The bridge's hollow beam is silicon carbide, 150 x 220 mm outside. Our kiln takes 1,200 mm and the beam must be 1,500, so its left end is a separate piece. Please design that.

Measure x from the outer face of the metal plug that closes the beam, toward the middle. Sections are centred on the beam's axis.
- Plug: flange from x = 0 to 6, then a spigot of 123 x 193 to x = 46, which needs 1.5 of grout all round.
- Leg: a flat seat under the beam, from x = 0 to 57, 110 below the axis.
- Middle piece: starts at x = 86, with a ground socket of 130 x 200, 62 deep, corners R8.

With the carriage far left, the leg carries about 800 N. If a shock absorber is pushed home, air pads overhang the joint by 9 mm and must touch nothing. The joint must not creep. Room temperature is 19 to 22 °C. 150 a year.

Silicon carbide again, so that end and middle grow alike and temperature doesn't strain the joint. The piece is pressed on a mandrel, fired, and ground where it mates.

A spigot 60 long enters the socket. At 129.9 x 199.9 it leaves a bond line of 0.05, because a thick layer of adhesive would creep more; the joint still has to be tested for that. The spigot's corners are R14 against the socket's R8, so they stay clear and needn't be ground. A groove 4 wide and 1 deep at the shoulder gives the wheel its run-out.

Over the leg the walls are 12 thick, and the bore of 126 x 196 leaves the plug its grout. The spigot lies 10 further in than the outside, so wall and spigot alone would overlap by only 2 mm. A ring 20 long and 20.5 thick joins them.

That ring's outside is set back 1.5. Pads that overhang by 9 mm therefore pass over air, not over a step.

The part in build123d (millimetres):

```python
"""Left beam end. It lies on a leg; its spigot is bonded into the beam's socket, with its shoulder pressed on the beam's end."""

import math
from build123d import *

RIGHT = (1, 0, 0)
REAR = (0, 1, 0)
UP = (0, 0, 1)
CUT = Mode.SUBTRACT


def about(middle, size):
    return middle - size / 2, middle + size / 2


GLUE = 0.05
BEAM_X = (15, 1515)
BEAM_Y = (-90, 60)
BEAM_Z = (1780, 2000)
BEAM_WALL = 12
BEAM_WIDE, BEAM_HIGH = BEAM_Y[1] - BEAM_Y[0], BEAM_Z[1] - BEAM_Z[0]
WAY_X = (101, 1299)  # the one length of the beam on which the pads run; with a shock absorber pushed home their grooves are still on it
BEAM_NECK = (20, 1.5)
BEAM_SPIGOT, SOCKET_WALL, SOCKET_CORNER = 60, 10, 8  # spigot, socket and shoulders are ground, and bonded with a thin line, which creeps less than a thick one; the corners stay clear as fired
SPIGOT_RELIEF = (4, 1)  # for the wheel, at the shoulder: wide, deep
BEAM_END_LONG = [abs(way - end) for way, end in zip(WAY_X, BEAM_X)]
PLUG_FLANGE = 6
SKETCH = {"x": Plane.YZ, "y": Plane.XZ, "z": Plane.XY}  # sketches across x are in (y, z), across y in (x, z)
WAY = {"x": Vector(RIGHT), "y": Vector(REAR), "z": Vector(UP)}


def outline(corners):
    """A face from corners (u, v) or (u, v, radius)."""
    points, runs = [Vector(c[0], c[1]) for c in corners], []
    for k, corner in enumerate(corners):
        p, radius = points[k], corner[2] if len(corner) > 2 else 0
        back, on = (points[k - 1] - p).normalized(), (points[(k + 1) % len(points)] - p).normalized()
        half = math.radians(back.get_angle(on)) / 2
        reach = radius / math.tan(half)
        runs.append([p + back * reach, p + (back + on).normalized() * (radius / math.sin(half) - radius), p + on * reach] if radius else [p])
    edges = []
    for run, following in zip(runs, runs[1:] + runs[:1]):
        if len(run) == 3:
            edges.append(Edge.make_three_point_arc(*run))
        if (following[0] - run[-1]).length > 1e-6:
            edges.append(Edge.make_line(run[-1], following[0]))
    return Face(Wire(edges))


def rectangle(u, v, radius=0):
    return [(u[0], v[0], radius), (u[1], v[0], radius), (u[1], v[1], radius), (u[0], v[1], radius)]


def laid(axis, level, face):
    return Pos(WAY[axis] * level) * SKETCH[axis].location * face


def slab(axis, span, corners, mode=Mode.ADD):
    """An outline, extruded along an axis from one level to another."""
    face = corners if isinstance(corners, Face) else outline(corners)
    extrude(laid(axis, min(span), face), abs(span[1] - span[0]), dir=WAY[axis], mode=mode)


def beam_section(inset, radius):
    return rectangle(about(0, BEAM_WIDE - 2 * inset), about(0, BEAM_HIGH - 2 * inset), radius)


side = 0

long, (neck, relief), spigot = BEAM_END_LONG[side], BEAM_NECK, SOCKET_WALL + GLUE
with BuildPart() as piece:
    slab("x", (PLUG_FLANGE, long - neck), beam_section(0, 2))
    slab("x", (long - neck, long), beam_section(relief, 2))
    slab("x", (long, long + SPIGOT_RELIEF[0]), beam_section(spigot + SPIGOT_RELIEF[1], SOCKET_CORNER + 5))
    slab("x", (long + SPIGOT_RELIEF[0], long + BEAM_SPIGOT), beam_section(spigot, SOCKET_CORNER + 6))
    slab("x", (0, long - neck), beam_section(BEAM_WALL, 8), CUT)
    slab("x", (0, long + BEAM_SPIGOT), beam_section(SOCKET_WALL + BEAM_WALL, 8), CUT)

result = piece.part
```
